Two parallel robot axes, shoulder and elbow, lie 600 mm apart, and this link joins them. Two reducer carriers hold it from one side, their faces in one plane: at the shoulder 130 across, six M14 at (±41, ±28), (±43, 0), dowel at y 46; at the elbow 96 across, six M10 at (±29, ±20.5), (±31, 0), dowel at y 32. With x from the shoulder, the same side carries 20 mm stop pins at (100, ±48), (515, -30), (524, 29), seated 11 beyond that plane, a hose bracket on M6 at (257, 16) and (257, 36), cable clips on M6 at (245, -35) and (385, 35), an earth lead on M6 at (165, 40), and 64 × 36 cable grommets at x 165 and 455. Old grease leaves each reducer through its hub, by a way 12 from the axis that an M8 plug closes at the hub's edge. The far side takes accessories on M8 at (229, ±33) and a plate on M5 at (418, ±33). Peak torque is 1,029 N m at the shoulder, in either plane, and 412 at the elbow; the shoulder has no torque to spare for weight. Splash gets in; 300 a year.

Weight counts here, so I choose a hollow box in A356, sand cast on one core. It tapers from 142 mm wide at the shoulder to 90 at the elbow, as the bending moment does, and is up to 69 thick with walls of 8 to 9. The cables run inside. A 102 × 40 window in the outer face lets fingers in to guide them, and a 7 mm hole at the low end drains what splashes in. It has to be kept clear of swarf.

Both carrier faces look the same way, so both hubs are milled in one set-up and come out parallel. The screws clamp 22 mm of metal at the shoulder and 18 at the elbow.

The hollow stops 45 mm short of the elbow axis, which leaves the inner row of elbow screws in solid metal. Their heads sit in deep seats that are plugged flush. Between those seats I estimate 50 MPa under the sideways peak, still to be tested. Each stop pin has a solid boss right through the hollow.

The model, in CadQuery:

```python
"""Upper arm: x runs from the shoulder axis (J2) to the elbow axis (J3), z away from the reducers; their carriers' faces lie at z = 105."""

import math
import cadquery as cq

ARM_L = 600
DRAFT = 1.1
STOCK = 3                           # on cast faces that are machined
PRESS = 0.02                        # tightness of dowels and stop pins
LEAD = 0.5                          # lead-in chamfer
PITCH = {3: 0.5, 4: 0.7, 5: 0.8, 6: 1.0, 8: 1.25, 10: 1.5, 12: 1.75, 14: 2.0}
TAP_DRILL = {3: 2.5, 4: 3.3, 5: 4.2, 6: 5.0, 8: 6.8, 10: 8.5, 12: 10.2}
CLEAR = {3: 3.4, 4: 4.5, 5: 5.5, 6: 6.6, 8: 9, 10: 11, 14: 15.5}
MARK_D, MARK_DEPTH = 2.5, 2
DOWEL_D, DOWEL_L = 6, 16


class Cycloid:
    """A cycloidal reducer: the seat of its case on z = 0, the output toward +z."""

    def __init__(self, carrier, output, row, row_screw, washer, hub, dowel_r):
        self.carrier = carrier
        self.output = output        # height of the carrier's face
        self.row = row              # x and y of the three screws in each row
        self.row_screw = row_screw
        self.washer = washer        # hardened, ISO 7092: bore, outside, thickness
        self.hub = hub              # what those screws clamp
        self.dowel_r = dowel_r


RV_40 = Cycloid(130, 55, ((41, -28), (43, 0), (41, 28)), 14, (15, 24, 2.5), 22, 46)
RV_20 = Cycloid(96, 48, ((29, -20.5), (31, 0), (29, 20.5)), 10, (10.5, 18, 1.6), 18, 32)
CARRIER_PILOT = 6
FLUSH_PLUG = (8, 8)                 # thread and length
STOP_PIN = 20
STOP_PIN_IN = 36
J2_SEAT = 50
ARM_SEAT = J2_SEAT + RV_40.output
ARM_IN, ARM_PARTING, ARM_OUT, ARM_TIP = 117, 120, 186, 166
ARM_ROOT, ARM_END, ARM_ROOT_W, ARM_END_W, ARM_EDGE, ARM_WALL = 12, 589, 71, 45, 9, 8
ARM_SLOPE = (470, 556)
ARM_HOLLOW_END = 555                # the inner row of elbow screws stands in solid metal
HUB2_R, HUB3_R, HUB_RIM, HUB2_TOP, HUB3_TOP = 73, 59, 7, 166, 156
OVAL_X, OVAL_A, OVAL_B = 38, 27, 45
TONGUE = ((580, -34), (589, -32), (604, -21, 14), (620, 0, 16), (604, 21, 14), (589, 32), (580, 34))
WINDOW_X, WINDOW_L, WINDOW_W = 318, 102, 40
BOSS_X, BOSS_Y, BOSS_D, BOSS_H = 229, 33, 22, 4
BOW = ((226, -43), (203, -37, 14), (192, -22, 14), (192, 22, 14), (203, 37, 14), (226, 43), (226, 23), (213, 10, 18), (213, -10, 18), (226, -23))
EDGE_LUG = ((366, -48), (395, -59, 40), (428, -65, 14), (441, -57, 10), (448, -44))
PORT_X, PORT_L, PORT_W = (165, 455), 64, 36     # cable ports on the inner face
ARM_DRAIN_X, ARM_DRAIN_D = 82, 7    # in the inner face, at the hollow's low end: it lets out what comes in by the window
ARM_CLIPS_AT, ARM_EARTH_AT = ((245, -35), (385, 35)), (165, 40)
BUFFER_SEAT, SEAT_D, BUFFER_BOSS_R = 116, 28, 17
HOLD_AT = (283, 26)
HOLD_SCREWS = (26, 20)
BUFFERS_AT = ((100, -48), (100, 48), (515, -30), (524, 29))
OUTLET_Z, OUTLET_R = 115, 12        # grease way through each hub
LOBE_X = 418
HOLE_PLUG_D = 19                    # flush plugs close the key's way to the inner row of elbow screws
J3_MARK = 195                       # degrees round the elbow housing to its zero mark; the mark on this hub stands at 90 less


def up(points, z):
    """Places at a height, looking up."""
    return [cq.Location((x, y, z)) for x, y in points]


def down(points, z):
    """Places at a height, looking down."""
    return [cq.Location((x, y, z), (1, 0, 0), 180) for x, y in points]


def radial(x, r, angle, z):
    """A place on a round face about the upright axis at x, looking outward."""
    return cq.Location((x, 0, 0), (0, 0, 1), angle) * cq.Location((r, 0, z), (0, 1, 0), 90)


def rows(x0, unit):
    """The two rows of three screws in a cycloidal reducer's carrier."""
    return [(x0 + way * x, y) for way in (1, -1) for x, y in unit.row]


def outline(corners):
    """A polygon; a third number rounds that corner."""
    points = [c[:2] for c in corners]
    sketch = cq.Sketch().polygon([*points, points[0]])
    for x, y, r in (c for c in corners if len(c) > 2):
        sketch = sketch.reset().vertices(cq.NearestToPointSelector((x, y, 0))).fillet(r)
    return sketch.reset()


def slab(x0, x1, y0, y1, r=0.0):
    sketch = cq.Sketch().push([((x0 + x1) / 2, (y0 + y1) / 2)]).rect(x1 - x0, y1 - y0).reset()
    return sketch.vertices().fillet(r).reset() if r else sketch


def disc(r, x=0.0, y=0.0):
    return cq.Sketch().push([(x, y)]).circle(r).reset()


def drafted(sketch, z0, z1, draft=DRAFT):
    """The sketch pulled from z0 to z1, up or down, narrowing as it goes."""
    body = cq.Workplane("XY").placeSketch(sketch).extrude(abs(z1 - z0), taper=draft)
    if z1 < z0:
        body = body.mirror("XY")
    return body.translate((0, 0, z0))


class Cut:
    """Round cuts at places whose z points out of the metal."""

    def __init__(self, name, kind, at, d, depth, stock=0, lead=0, point=140):
        self.name = name
        self.kind = kind            # drill, tap, ream, sink (a flat-bottomed seat), bore (a milled fit)
        self.at = at
        self.d = d
        self.depth = depth
        self.stock = stock          # metal above the mouth that the tool passes first
        self.lead = lead            # chamfer at the mouth
        self.point = point          # the drill's angle


def drilled_depth(cut):
    """A tap needs three pitches of hole under it, a reamer two millimetres."""
    return cut.depth + {"tap": 3 * PITCH.get(cut.d, 0), "ream": 2}.get(cut.kind, 0)


def point_length(cut, r):
    return r / math.tan(math.radians(cut.point / 2))


def reamer_drill(d):
    """The stock drill that goes before a reamer."""
    return round(d - 0.2, 1) if d < 13 else round(d) - 0.5


def tool_shape(cut):
    r = cut.d / 2
    mouth = [(r + cut.lead, cut.stock), (r + cut.lead, 0), (r, -cut.lead)] if cut.lead else [(r, cut.stock)]
    if cut.kind in ("sink", "bore"):
        tip = [(r, -cut.depth), (0, -cut.depth)]
    else:
        core = {"tap": TAP_DRILL.get(cut.d, 0) / 2, "ream": reamer_drill(cut.d) / 2}.get(cut.kind, r)
        deep = drilled_depth(cut)
        tip = [(r, -cut.depth), (core, -cut.depth), (core, -deep), (0, -deep - point_length(cut, core))]
    profile = list(dict.fromkeys([(0, cut.stock), *mouth, *tip]))
    return cq.Workplane("XZ").polyline(profile).close().revolve().val()


def machine(body, cuts):
    """Takes faces, bores and holes off the piece."""
    shape = body.val()
    for cut in cuts:
        tool = tool_shape(cut)
        shape = shape.cut(*[tool.moved(place) for place in cut.at]).clean()
    return cq.Workplane(obj=shape)


def carrier_seat(name, x, unit):
    """Pilot recess, screw holes and dowel hole for a reducer's carrier."""
    return [
        Cut(f"{name} carrier pilot", "bore", down([(x, 0)], ARM_SEAT - CARRIER_PILOT), unit.carrier, CARRIER_PILOT, lead=LEAD),
        Cut(f"{name} carrier screws", "drill", down(rows(x, unit), ARM_SEAT), CLEAR[unit.row_screw], unit.hub + STOCK),
        Cut(f"{name} carrier dowel", "ream", down([(x, unit.dowel_r)], ARM_SEAT), DOWEL_D - PRESS, DOWEL_L / 2 + 1),
    ]


J2_HEADS = up(rows(0, RV_40), ARM_SEAT + RV_40.hub)
J3_HEADS = up(rows(ARM_L, RV_20), ARM_SEAT + RV_20.hub)
HOLE_PLUGS = up(rows(ARM_L, RV_20)[3:], ARM_TIP)
ARM_BUFFERS = down(BUFFERS_AT, BUFFER_SEAT)
BOSSES_AT = [(BOSS_X, y) for y in (-BOSS_Y, BOSS_Y)]
LOBES_AT = [(LOBE_X, y) for y in (-BOSS_Y, BOSS_Y)]
ARM_CLIPS = down(ARM_CLIPS_AT, ARM_IN)
HOLD_SEATS_AT = [(HOLD_AT[0] - HOLD_SCREWS[0], HOLD_AT[1] + way * HOLD_SCREWS[1] / 2) for way in (1, -1)]
HOLD_SEATS = down(HOLD_SEATS_AT, BUFFER_SEAT)
HUBS = ((0, HUB2_R), (ARM_L, HUB3_R))
HUB_OUTLETS = [radial(x, r - 0.5, 270, OUTLET_Z) for x, r in HUBS]
ARM_EARTH = down([ARM_EARTH_AT], BUFFER_SEAT)
ARM_CUTS = [
    Cut("J2 hub face", "sink", down([(0, 0)], ARM_SEAT - CARRIER_PILOT), 2 * HUB2_R + 2, 0, stock=STOCK),
    Cut("J3 hub face", "sink", down([(ARM_L, 0)], ARM_SEAT - CARRIER_PILOT), 2 * HUB3_R + 2, 0, stock=STOCK),
    *carrier_seat("J2", 0, RV_40),
    *carrier_seat("J3", ARM_L, RV_20),
    Cut("Grease ways", "drill", down([(x, -OUTLET_R) for x, _ in HUBS], ARM_SEAT), TAP_DRILL[FLUSH_PLUG[0]], OUTLET_Z - ARM_SEAT),
    Cut("Stop, bracket and earth seats", "sink", [*ARM_BUFFERS, *HOLD_SEATS, *ARM_EARTH], SEAT_D, 0, stock=2),
    Cut("Stop pins", "ream", ARM_BUFFERS, STOP_PIN - PRESS, STOP_PIN_IN + 1),
    Cut("Clip, bracket and earth screws", "tap", [*ARM_CLIPS, *HOLD_SEATS, *ARM_EARTH], 6, ARM_WALL + 4),
    Cut("J2 screw seats", "sink", J2_HEADS, RV_40.washer[1] + 1, 0, stock=STOCK),
    Cut("J3 screw seats", "sink", J3_HEADS[:3], HOLE_PLUG_D - 0.5, 0, stock=STOCK),
    Cut("J3 deep screw seats", "sink", J3_HEADS[3:], HOLE_PLUG_D - 0.5, 0, stock=ARM_TIP - ARM_SEAT - RV_20.hub + 1),
    Cut("Plug seats", "bore", HOLE_PLUGS, HOLE_PLUG_D, 7, stock=1),
]
ARM_TAPS = [
    Cut("Dress-pack screws", "tap", up(BOSSES_AT, ARM_OUT + BOSS_H), 8, BOSS_H + ARM_WALL + 3),
    Cut("Lobed plate screws", "tap", up(LOBES_AT, ARM_OUT), 5, ARM_WALL + 2),
]
ARM_HOLES = [
    Cut("Drain hole", "drill", down([(ARM_DRAIN_X, 0)], ARM_IN), ARM_DRAIN_D, ARM_WALL + 3),
    *(Cut("Grease outlet", "drill", [outlet], TAP_DRILL[FLUSH_PLUG[0]], r - OUTLET_R + 2, stock=1) for outlet, (_, r) in zip(HUB_OUTLETS, HUBS)),
    Cut("Outlet plugs", "tap", HUB_OUTLETS, FLUSH_PLUG[0], FLUSH_PLUG[1] + 3, stock=1),
    Cut("Zero marks", "drill", [radial(x, r - 0.5, angle, ARM_SEAT - 2) for (x, r), angle in zip(HUBS, (270, J3_MARK - 90))], MARK_D, MARK_DEPTH, stock=1, point=118),
]
ARM_FIXTURE = [Cut("Fixture holes", "drill", down([*BOSSES_AT, *LOBES_AT], ARM_IN), 7, ARM_WALL + 2)]


def arm_beam(wall=0.0):
    """The tapering box between the hubs."""
    taper = (ARM_ROOT_W - ARM_END_W) / (ARM_END - ARM_ROOT)
    x0, x1 = (OVAL_X + OVAL_A + wall if wall else ARM_ROOT), (ARM_HOLLOW_END if wall else ARM_END)
    half = [ARM_ROOT_W - wall - taper * (x - ARM_ROOT) for x in (x0, x1)]
    plan = outline([(x0, -half[0]), (x1, -half[1]), (x1, half[1]), (x0, half[0])])
    crown = outline([(-50, ARM_OUT), (ARM_SLOPE[0], ARM_OUT, 150), (ARM_SLOPE[1], ARM_TIP, 60), (ARM_L + 50, ARM_TIP), (ARM_L + 50, 250), (-50, 250)])
    beam = (
        drafted(plan, ARM_IN + wall + 1 if wall else ARM_PARTING, ARM_OUT + 5)
        .cut(cq.Workplane("XZ", origin=(0, 0, -wall)).placeSketch(crown).extrude(100, both=True))
        .edges()
        .filter(lambda e: e.Center().z > ARM_TIP - wall - 1 and abs(e.tangentAt(0.5).x) > 0.9)
        .fillet(ARM_EDGE - wall / 2)
    )
    if not wall:
        beam = beam.union(drafted(plan, ARM_PARTING, ARM_IN, draft=20))
    return beam


def oval(grow, z0, z1):
    """An upright ellipse round the inner row of shoulder screws; it narrows from z0 to z1."""
    lean = abs(z1 - z0) * math.tan(math.radians(DRAFT + 0.4))
    return (
        cq.Workplane("XY", origin=(OVAL_X, 0, z0))
        .ellipse(OVAL_A + grow, OVAL_B + grow)
        .workplane(offset=z1 - z0)
        .ellipse(OVAL_A + grow - lean, OVAL_B + grow - lean)
        .loft()
    )


def arm_hub(x, r, top, unit):
    floor, face = ARM_SEAT + unit.hub + 2, ARM_SEAT - CARRIER_PILOT - STOCK
    profile = outline([(0, face), (r - 0.5, face), (r, ARM_PARTING), (r - 1, top, 2), (r - HUB_RIM, top, 2), (r - HUB_RIM - 1.2, floor, 3), (0, floor)])
    return cq.Workplane("XZ").placeSketch(profile).revolve().translate((x, 0, 0))


def arm_skin():
    skin = (
        arm_hub(0, HUB2_R, HUB2_TOP, RV_40)
        .union(arm_hub(ARM_L, HUB3_R, HUB3_TOP, RV_20))
        .union(arm_beam())
        .union(oval(HUB_RIM, ARM_PARTING + 4, ARM_OUT))
        .union(drafted(outline(TONGUE), ARM_PARTING + 2, ARM_TIP))
        .union(drafted(slab(ARM_END - 16, ARM_END - 0.5, -ARM_END_W - 6, ARM_END_W + 6), ARM_PARTING + 2, HUB3_TOP - 3))
        .cut(oval(0, ARM_OUT + 1, ARM_SEAT + RV_40.hub + 2))
    )
    for way in (1, -1):
        skin = skin.union(drafted(slab(-24, -8, way * 64 - 5, way * 64 + 5, 4), ARM_PARTING + 4, HUB2_TOP - 4))
        skin = skin.union(drafted(disc(BOSS_D / 2, BOSS_X, way * BOSS_Y), ARM_OUT - 1, ARM_OUT + BOSS_H, draft=8))
    skin = skin.union(cq.Workplane("XY", origin=(0, 0, ARM_OUT - 1)).placeSketch(outline(BOW)).extrude(3))
    skin = skin.union(drafted(outline(EDGE_LUG), ARM_PARTING, ARM_OUT - 24))
    for x, y in (*BUFFERS_AT, *HOLD_SEATS_AT, ARM_EARTH_AT):
        skin = skin.union(drafted(disc(SEAT_D / 2 - 0.5, x, y), ARM_IN + 1, BUFFER_SEAT - 1.5, draft=5))
    return skin


def arm_room():
    """The hollow, with the window in the outer face and two cable ports in the inner one."""
    bosses = cq.Workplane("XY", origin=(0, 0, ARM_IN)).pushPoints(BUFFERS_AT).circle(BUFFER_BOSS_R).extrude(ARM_OUT - ARM_IN)
    window = cq.Workplane("XY", origin=(WINDOW_X, 0, ARM_OUT - 12)).slot2D(WINDOW_L, WINDOW_W).extrude(13)
    ports = cq.Workplane("XY", origin=(0, 0, ARM_IN - 1)).pushPoints([(x, 0) for x in PORT_X]).slot2D(PORT_L, PORT_W).extrude(13)
    return arm_beam(ARM_WALL).cut(bosses).union(window).union(ports)


result = machine(arm_skin().cut(arm_room()), [*ARM_TAPS, *ARM_HOLES, *ARM_FIXTURE, *ARM_CUTS])
```
